- Closes one end of a robot's body, below a lift-off hood. Two a machine, 200 a year.
- Heights are from the floor, widths from the centreline, in mm.
- The hood's lower edge is at 517.5. Its corners have 31 mm chamfers at 45°, then a 15 mm rim along each side; the panel carries that shape on down.
- The body is 552 wide. The side walls' outer faces lie at ±274.5 and end 34 short of the end face. Below about 335 their edges slope inward at 28° as far as 252, and must stay covered.
- An emergency stop button sits in the end wall: hole 22.3, 47 deep behind. Posts inside the corners begin at ±215.
- Four M5 studs welded on the back hold the panel: two at ±150, height 357, to the upturned lip of the deck inside, and two at ±227, height 488, to the posts. Sealant beds it, and a rubber strip stuck inside its top backs the seam under the hood.
- Outdoors, splash-proof to IP54; gets bumped.

One 1.52 mm DC01 sheet makes the wall, both chamfers and both rims. All four bends are upright and parallel, so the brake needs no special tools, and the folded corners stiffen the flat face.

The top is cut at 516.5, which leaves a 1 mm seam under the hood. The rims are 15 mm wide and lie over the outer faces of the side walls, which reach 12 mm behind them.

The flat face stops at about 348, but the rims run on down the 28° slope to 252 as two narrow legs. They cover the side walls' sloping edges without a second part or a bend across the others.

The stop button's hole is 195 mm off centre at a height of 471. There the contact block, 15 mm to either side, stays clear of the corner post, and the button's collar sits wholly on the flat. Edges are brushed round before powder coating.

CAD program (FreeCAD, mm):

```python
"""End panel. The end wall with its chamfers, and rims that run on down the slope."""

import math
import FreeCAD as App
import Part
from FreeCAD import Vector

SHEET, BEND_R = 1.52, 1.5
BODY_X, BODY_Y, ROOF_Z, SKIRT_Z = 600, 276, 632, 252
CHAMFER = 31
RIM = 15
SLOPE = 28
FALL = math.tan(math.radians(SLOPE))
SEAM_Z = 517
SEAM = 1
END_Z = 350  # where the ends begin to slope in
STOP_Y, STOP_Z, STOP_HOLE = 195, 471, 22.3  # IEC 60947-5-1 panel hole


def prism(points, along):
    """A solid extruded from the closed outline through the points."""
    points = [Vector(*p) for p in points]
    return Part.Face(Part.makePolygon(points + points[:1])).extrude(along)


def bent(plan, r):
    """A full-height block over half a plan and its mirror image, rounded at the bends."""
    points = plan + [(x, -y) for x, y in reversed(plan)]
    block = prism([(x, y, 0) for x, y in points], Vector(0, 0, ROOF_Z))
    bends = [e for e in block.Edges
             if abs(e.CenterOfMass.z - ROOF_Z / 2) < 1e-3 and e.CenterOfMass.x > rim_x]
    return block.makeFillet(r, bends)


rim_x, rise = BODY_X - CHAMFER - RIM, RIM / math.cos(math.radians(SLOPE))
heel_x = BODY_X - (END_Z - SKIRT_Z) / FALL
toe_x, top, fold_x = heel_x - rise / FALL, SEAM_Z - SEAM / 2, BODY_X - 3

# The folded sheet: its outer block less its inner one
plan = [(toe_x, BODY_Y), (BODY_X - CHAMFER, BODY_Y), (BODY_X, BODY_Y - CHAMFER)]
shift = SHEET * math.tan(math.radians(45 / 2))
inner = [(toe_x - 1, BODY_Y - SHEET), (BODY_X - CHAMFER - shift, BODY_Y - SHEET),
         (BODY_X - SHEET, BODY_Y - CHAMFER - shift)]
panel = bent(plan, BEND_R + SHEET).cut(bent(inner, BEND_R))

# The side view, with a rounded toe
side = [(BODY_X + 1, top), (rim_x, top), (rim_x, END_Z - (BODY_X - rim_x) * FALL + rise), (toe_x, SKIRT_Z),
        (heel_x, SKIRT_Z), (fold_x, END_Z - 3 * FALL), (BODY_X + 1, END_Z - 3 * FALL)]
side = prism([(x, -BODY_Y - 1, z) for x, z in side], Vector(0, 2 * (BODY_Y + 1), 0))
side = side.makeFillet(0.8, [e for e in side.Edges if abs(e.CenterOfMass.x - toe_x) < 1e-3])
panel = panel.common(side)

panel = panel.cut(Part.makeCylinder(STOP_HOLE / 2, SHEET + 2, Vector(BODY_X + 1, -STOP_Y, STOP_Z), Vector(-1, 0, 0)))

result = panel.removeSplitter()
Part.show(result)
```
